Above the work chamber of our biosafety cabinet, a deck carries the supply filter and closes the chamber's top round it. We build 1,000 cabinets a year, with one deck each.

Datum: the filter's centre, on the deck's top face. The filter is 915 x 457 mm, with a foam gasket 20 mm wide round its edge. Four M6 clamp screws sit at ±466.5 mm across, ±140 mm deep. The diffuser hangs from four standoffs at ±467.5, ±200 mm. An M5 pressure tap is 478 mm right, 235 mm forward.

The deck rests on a 304 chamber wall, 982.4 mm wide outside, whose rear face is 241 mm back. The front plane crosses the deck 266 mm forward and leans back 7°; casing folds there leave 980 mm between them. A window wiper needs a flat land on this plane, 27 to 41 mm below the deck.

The load is about 22 kg: filter, blower and plenum. Surfaces meet ethanol vapour.

The deck must stay flat under a foam gasket and become part of the welded chamber, so I make it from 304, the chamber's own material. It is 2 mm thick, laser cut and folded.

The opening is 875 x 417 mm. That leaves exactly the gasket's 20 mm under each edge of the filter and leaves its face open.

The front edge folds down 55 mm along the slope. This gives the wiper its land and stiffens the one side with no chamber wall beneath it. With half the load on that side, the moment is 110 N x 0.98 m / 8 = 13.5 N m. The fold alone has 2 x 55² / 6 = 1,008 mm³, so the stress is 13 MPa. The fold is notched at its ends to leave 0.5 mm for sealant beside each casing fold.

Holes of 8.7 mm and 6.4 mm take self-clinching nuts for the clamp screws and the tap.

The part in FreeCAD (millimetres):

```python
"""Filter deck."""

from math import cos, radians, tan
import FreeCAD as App
import Part
from FreeCAD import Vector

THIN = 1.2
THICK = 2
CLINCH = {3: 4.2, 4: 5.4, 5: 6.4, 6: 8.7}  # holes for self-clinching nuts
BOND = 0.5  # gap for sealant between the stainless chamber and the coated casing
SIDES = (-1, 1)
WIDTH, DEPTH, HEIGHT, BASE, SLOPE = 1100, 695, 1405, 630, 7
HALF, LEAN = WIDTH / 2, tan(radians(SLOPE))
RISE = HEIGHT / cos(radians(SLOPE))
FRONT = App.Placement(Vector(0, -DEPTH, BASE), App.Rotation(Vector(1, 0, 0), 90 - SLOPE))
WALL = 60
REAR_FLANGE = 25
HEADER = 55
INSIDE = HALF - WALL
REAR = -95
DECK_Z = 1395
SUPPLY, FILTER_RIM = (915, 457), 20
BAR_OUT = 9
BAR_PITCH = 280


def grid(x, y):
    return [Vector(i * x / 2, j * y / 2, 0) for i in SIDES for j in SIDES]


DECK = Vector(0, -335, DECK_Z)
CLAMP_SCREWS = grid(SUPPLY[0] + 2 * BAR_OUT, BAR_PITCH)
HANGERS = grid(SUPPLY[0] + 20, 400)
NIPPLES = [Vector(478, -235, 0)]  # after the filter


def section(t, *corners):
    """Section of a folded strip, from the corners of its outer face, anticlockwise."""
    outer = [Vector(0, y, z) for y, z in corners]
    left = [Vector(1, 0, 0).cross(b - a).normalize() for a, b in zip(outer, outer[1:])]
    inner = [p + (u + v) * (t / (1 + u.dot(v))) for p, u, v in zip(outer, left[:1] + left, left + left[-1:])]
    edges = []
    for points, r in ((outer, 2 * t), (inner, t)):
        here = points[0]
        for corner, u, v in zip(points[1:], left, left[1:]):
            centre = corner + (u + v) * (r / (1 + u.dot(v)))
            start, middle, end = centre - u * r, centre - (u + v).normalize() * r, centre - v * r
            edges += [Part.makeLine(here, start), Part.Arc(start, middle, end).toShape()]
            here = end
        edges.append(Part.makeLine(here, points[-1]))
    for end in (0, -1):
        edges.append(Part.makeLine(outer[end], inner[end]))
    return Part.Face(Part.Wire(Part.sortEdges(edges)[0]))


def holes(spots, d, depth=4):
    return [Part.makeCylinder(d / 2, 2 * depth, spot - Vector(0, 0, depth)) for spot in spots]


def window(x, y, radius=5):
    slab = Part.makeBox(x, y, 8, Vector(-x / 2, -y / 2, -4))
    return slab.makeFillet(radius, [e for e in slab.Edges if e.BoundBox.ZLength > 7])


def side_flange(side, gap=0):
    box = Part.makeBox(2 * (WALL + gap), 2 * RISE, 6 + gap, Vector(side * HALF - WALL - gap, -RISE / 2, -6))
    return box.transformed(FRONT.toMatrix()).translated(-DECK)


def inset(size, rim):
    return size[0] - 2 * rim, size[1] - 2 * rim


def header(z):
    """Corners of a flange that hangs on the sloping face from the height z over the stand."""
    return [(h * LEAN - DEPTH, h) for h in (z, z - HEADER * cos(radians(SLOPE)))]


z, rear = DECK_Z - BASE, REAR + THIN + THICK + 2
strip = section(THICK, (rear, z - REAR_FLANGE), (rear, z), *header(z))
strip = strip.translated(Vector(-INSIDE - 20, -DECK.y, -z))
part = strip.extrude(Vector(2 * (INSIDE + 20), 0, 0))

cutters = [side_flange(side, BOND) for side in SIDES]
cutters.append(window(*inset(SUPPLY, FILTER_RIM)))
cutters += holes(CLAMP_SCREWS, CLINCH[6])
cutters += holes(NIPPLES, CLINCH[5])
cutters += holes(HANGERS, 7.1)

result = part.cut(cutters).removeSplitter()
Part.show(result)
```
